- The web of a fork that carries a robot leg's lifting joint. Eighteen are needed a year.
- Datum: the joint's axis is z, its middle is z = 0, and x points to the neighbouring hip block.
- Two fork plates have their inner faces at z = ±20. Two 5 mm metal pillars join them at x = 21, y = ±6.5 and are bonded into this part.
- The hip block's flat face lies at x = 25. It has a central peg, 5 mm at its root and 2.5 mm long. Two 2.9 mm tapping screws come through it at (y, z) = (−11.5, −11.5) and (11.5, 11.5), and reach 8 mm past the face.
- The thigh's end turns within 15.6 mm of the axis.
- The tip of an M3 horn screw comes flush with a plate's inner face at x = 17, at either end.
- Servo stall puts 3.4 N m about z.

The thigh and the hip block leave a space between x = 15.6 and 25, so the web runs from 17 to 25 mm and clears the thigh by 1.4 mm. It is sintered from PA12 powder, which gives the crossing holes without a mould.

The block is 39.7 mm long, 0.15 mm short of each plate, so the pillars and not the nylon set the fork's width. The pillar holes are 5.2 mm, which leaves room for glue along the whole length.

The face is 30 mm wide. Under 3.4 N m the joint tips about one edge, and the far screw, 26.5 mm away, pulls with 3400/26.5 = 128 N. Both screws therefore get 2.3 mm pilot holes through the full 8 mm.

A 5.2 mm socket with a chamfered mouth takes the peg. Shallow recesses at both ends clear the horn screw, so the block fits either way up.

The part in OpenSCAD (millimetres):

```openscad
// Lift block.

$fn = 96;

eps = 0.01;

HIP_LENGTH = 50;  // swing axis to lift axis
PILOT = 2.3;
POCKET_PLAY = 0.3;
GLUE_PLAY = 0.2;
FORK_OUT = 23;  // outer faces of every fork
HORN_ARM = 17;
HIP_PLATE = 3;
HIP_IN = FORK_OUT - HIP_PLATE;
PILLARS = [[21, -6.5], [21, 6.5]];
PILLAR_D = 5;
BLOCK_BACK = 17;
BLOCK_FACE = HIP_LENGTH / 2;
BLOCK_WIDTH = 30;
BLOCK_SCREWS = [[-11.5, -11.5], [11.5, 11.5]];

// The web of one fork, with the joint's axis on z. It is bonded round the two pillars.
module hip_block() {
    end = HIP_IN - POCKET_PLAY / 2;
    difference() {
        translate([BLOCK_BACK, -BLOCK_WIDTH / 2, -end])
            cube([BLOCK_FACE - BLOCK_BACK, BLOCK_WIDTH, 2 * end]);
        for (p = PILLARS)
            translate(p)
                cylinder(d = PILLAR_D + GLUE_PLAY, h = 2 * end + 2 * eps, center = true);
        for (z = [-end, end])  // room for the tip of the horn screw
            translate([HORN_ARM, 0, z])
                cylinder(r = 2, h = 2, center = true);
    }
}

// A blind hole down from z = 0, with a 90 degree countersink.
module countersunk_hole(r, sink_r, depth) {
    translate([0, 0, -depth])
        cylinder(r = r, h = depth + eps);
    translate([0, 0, r - sink_r])
        cylinder(r1 = r, r2 = sink_r + eps, h = sink_r - r + eps);
}

module lift_block() {
    difference() {
        hip_block();
        for (s = BLOCK_SCREWS)
            translate([BLOCK_BACK - eps, s[0], s[1]])
                rotate([0, 90, 0])
                    cylinder(d = PILOT, h = BLOCK_FACE - BLOCK_BACK + 2 * eps);
        translate([BLOCK_FACE, 0, 0])
            rotate([90, 0, 90])
                countersunk_hole(2.6, 3, 3);
    }
}

lift_block();
```
